- Outer face of a crawler's drive wheel; it meets tank walls, under water and in grit.
- The hub's end face is 118 across, with four M4 threads 12 deep on a circle of 90.
- In the middle a retainer of 26 diameter stands 5.3 above that face. It mustn't touch a wall, and its screw must stay in reach.
- The hub has six flushing holes of 10 on a circle of 44. A hose held to the wheel's centre has to feed them.
- Ballast may be added outside with four M4 screws, on the same 90 circle, midway between the others.
- No more than 0.4 kg each; 300 a year.

A plate 9.53 thick stands 4.2 proud of the retainer, so a wall meets the disc first. 316 stands the water and the scraping. The outline, 112 across with a hole of 30, is laser cut.

Left solid, the disc would weigh 0.7 kg and would cover the flushing holes, which start 17 from the centre while its own hole ends at 15. So the back is milled hollow, 7.5 deep and 105 across. Water from a hose at the centre now spreads behind the face to all six holes, and the weight falls below 0.3 kg.

A face of 2 mm and a rim of 3.5 remain. Eight bosses run in from the rim at the screw circle: four are countersunk, so the heads lie flush and tighten on solid metal down to the hub, and four are threaded M4 for ballast.

CAD program (build123d, mm):

```python
"""Drive disc."""

import math
from build123d import *

CLEAR = {2: 2.3, 2.5: 2.8, 3: 3.4, 4: 4.5, 5: 5.5, 6: 6.6, 8: 9}
SINK = 2.24  # ISO 10642 head over thread
CROSS_HEAD = {4: (9.4, 8.4), 5: (10.4, 9.3)}  # ISO 7046: the countersink's diameter and the head's
DISC_D = 112
DISC_HOLE = 30
DISC_PCD = 90
DRIVE_DISC_T = 9.53
DISH_D, DISH_DEPTH, DISH_BOSS_R, DISH_FILLET = 105, 7.5, 5.5, 5.8
SUB = Mode.SUBTRACT
BASE = (Align.CENTER, Align.CENTER, Align.MIN)


def polar(r, angle, at=(0, 0)):
    return at[0] + r * math.cos(math.radians(angle)), at[1] + r * math.sin(math.radians(angle))


def up(z):
    return Pos(0, 0, z)


def ring_of(d, count, z=0, start=0):
    return [Pos(*polar(d / 2, start + 360 * k / count), z) for k in range(count)]


def turned(*points):
    """Half a section through (radius, z), to be revolved about Z."""
    return Plane.XZ * Face(Wire.make_polygon([Vector(r, z) for r, z in points]))


def wrap(*circles):
    """The outline of a band drawn anticlockwise round circles (x, y, radius)."""
    pairs = list(zip(circles, circles[1:] + circles[:1]))
    normals = [math.degrees(math.atan2(b[1] - a[1], b[0] - a[0]) - math.acos((a[2] - b[2]) / math.dist(a[:2], b[:2]))) for a, b in pairs]
    edges = []
    for k, (a, b) in enumerate(pairs):
        start, end = normals[k - 1], normals[k - 1] + (normals[k] - normals[k - 1]) % 360
        edges.append(Edge.make_three_point_arc(*(polar(a[2], t, a) for t in (start, (start + end) / 2, end))))
        edges.append(Edge.make_line(polar(a[2], end, a), polar(b[2], end, b)))
    return Face(Wire(edges))


def between(face, z0, z1, place=Location(), mode=Mode.ADD):
    """Extrudes a flat outline from z0 to z1 of a place."""
    return extrude(place * up(z0) * face, amount=z1 - z0, dir=Plane(place).z_dir, mode=mode)


def rod(d, z0, z1, mode=Mode.ADD):
    with Locations(up(z0)):
        Cylinder(d / 2, z1 - z0, align=BASE, mode=mode)


def drill(places, *points):
    add([place * Solid.revolve(turned(*points), 360, Axis.Z) for place in places], mode=SUB)


def hole(places, d, depth):
    drill(places, (0, 0), (d / 2, 0), (d / 2, -depth), (0, -depth))


def sunk(places, m, depth, cross=False):
    """A clearance hole, countersunk for ISO 10642, or for the cross-recessed ISO 7046."""
    d = CROSS_HEAD[m][0] if cross else SINK * m
    drill(places, (0, 0), (d / 2, 0), (CLEAR[m] / 2, (CLEAR[m] - d) / 2), (CLEAR[m] / 2, -depth), (0, -depth))


def wheel_disc(thickness):
    with BuildPart() as disc:
        rod(DISC_D, 0, thickness)
        rod(DISC_HOLE, 0, thickness, SUB)
        sunk(ring_of(DISC_PCD, 4, thickness), 4, thickness)
        hole(ring_of(DISC_PCD, 4, thickness, 45), 4, thickness)  # M4, for a further weight
    return disc.part


def dish():
    """The hollow in a drive disc's back, which leaves a boss at each hole."""
    with BuildSketch(mode=Mode.PRIVATE) as hollow:
        Circle(DISH_D / 2)
        add([Rot(0, 0, 45 * k) * wrap((DISC_PCD / 2, 0, DISH_BOSS_R), (DISC_D / 2, 0, DISH_BOSS_R)) for k in range(8)], mode=SUB)
        fillet([v for v in hollow.vertices() if abs(math.hypot(v.X, v.Y) - DISH_D / 2) < 0.01], DISH_FILLET)
    return hollow.face()


with BuildPart() as disc:
    add(wheel_disc(DRIVE_DISC_T))
    between(dish(), 0, DISH_DEPTH, mode=SUB)

result = disc.part
```
